Two of these hold down each of the four batteries in a mobile robot, one at each end, which makes 24,000 a year. The battery is 165 mm long, its top lies 42 mm above the ledge to which the strap is fixed, and an M6 thread in that ledge stands 100 mm from the battery's middle; a foam pad, 30 x 25 mm and 15 mm thick when free, goes between strap and battery. A jolt lifts each end with 100 N, part of the robot's head comes down over the battery within 35 mm of its middle, and the terminals lie 46 mm to one side of the centre line.

A pad must press from above while the screw sits lower and outside, which makes a Z of strip. At 24,000 a year a blanking tool pays: one stroke cuts the outline and pierces the hole, and a brake makes the two bends. Galvanised sheet needs no finish afterwards.

The upper leg lies 52 mm above the ledge, which squeezes the foam to about 10 mm, so it still presses a battery that is a little low. It ends 47 mm from the battery's middle, clear of the head. The upright leaves 2.5 mm to the battery's end.

The strip is 25 mm wide, as wide as the pad, and 2.5 mm thick. With 100 N at the pad and 31 mm to the edge of the screw's head, it bends with 3.1 N m, or 119 MPa. The hole is 7.5 mm, which takes up the tolerances of casting and bending, and the corners are rounded for the hands.

CAD program (FreeCAD, mm):

```python
"""Battery strap. One holds each end of a battery down, from whose middle it is measured; part of the robot's head comes down between them."""

import FreeCAD as App
import Part
from FreeCAD import Vector
import math

GROUND = 16
DECK = 156
PAN_T = 6
PAN_TOP = GROUND + PAN_T
STRAP_POST = (291, 188)
BATTERY_L = 165
BATTERY_H = 175
BATTERY_X = 191
BATTERY_MAT = 1
BATTERY_PLAY = 2.5  # at each end
FOAM_T = 10.5  # as fitted; 15 thick when free
FOAM_SQUEEZE = 0.5
STRAP_W, STRAP_T, STRAP_BEND, STRAP_CORNER = 25, 2.5, 2.5, 3
BATTERY_TOP = PAN_TOP + BATTERY_MAT + BATTERY_H


def outline(corners, y):
    """A polygon with rounded corners. Each is a right angle, given as x, z and radius."""
    points = [Vector(x, y, z) for x, z, radius in corners]
    edges = []
    last = points[-1]  # the last corner is sharp
    for i, point in enumerate(points):
        radius = corners[i][2]
        if radius:
            back = (points[i - 1] - point).normalize() * radius
            ahead = (points[(i + 1) % len(points)] - point).normalize() * radius
            middle = point + (back + ahead) * (1 - math.sqrt(0.5))
            edges.append(Part.LineSegment(last, point + back).toShape())
            edges.append(Part.Arc(point + back, middle, point + ahead).toShape())
            last = point + ahead
        else:
            edges.append(Part.LineSegment(last, point).toShape())
            last = point
    return Part.Face(Part.Wire(edges))


STRAP_SPAN, STRAP_RISE = BATTERY_L / 2 + BATTERY_PLAY, BATTERY_TOP + FOAM_T - FOAM_SQUEEZE - DECK
STRAP_TIP, STRAP_HOLE, STRAP_END = 47, STRAP_POST[0] - BATTERY_X, 10

reach = STRAP_HOLE + STRAP_END
section = outline([(STRAP_TIP, STRAP_RISE, 0),
                   (STRAP_SPAN, STRAP_RISE, STRAP_BEND),
                   (STRAP_SPAN, 0, STRAP_BEND + STRAP_T),
                   (reach, 0, 0),
                   (reach, STRAP_T, 0),
                   (STRAP_SPAN + STRAP_T, STRAP_T, STRAP_BEND),
                   (STRAP_SPAN + STRAP_T, STRAP_RISE + STRAP_T, STRAP_BEND + STRAP_T),
                   (STRAP_TIP, STRAP_RISE + STRAP_T, 0)], -STRAP_W / 2)
strap = section.extrude(Vector(0, STRAP_W, 0))

# upright edges at the two ends
ends = [e for e in strap.Edges
        if min(abs(e.CenterOfMass.x - STRAP_TIP), abs(e.CenterOfMass.x - reach)) < 0.01
        and abs(abs(e.CenterOfMass.y) - STRAP_W / 2) < 0.01]
strap = strap.makeFillet(STRAP_CORNER, ends)
strap = strap.cut(Part.makeCylinder(7.5 / 2, STRAP_T + 2, Vector(STRAP_HOLE, 0, -1)))

result = strap
Part.show(result)
```
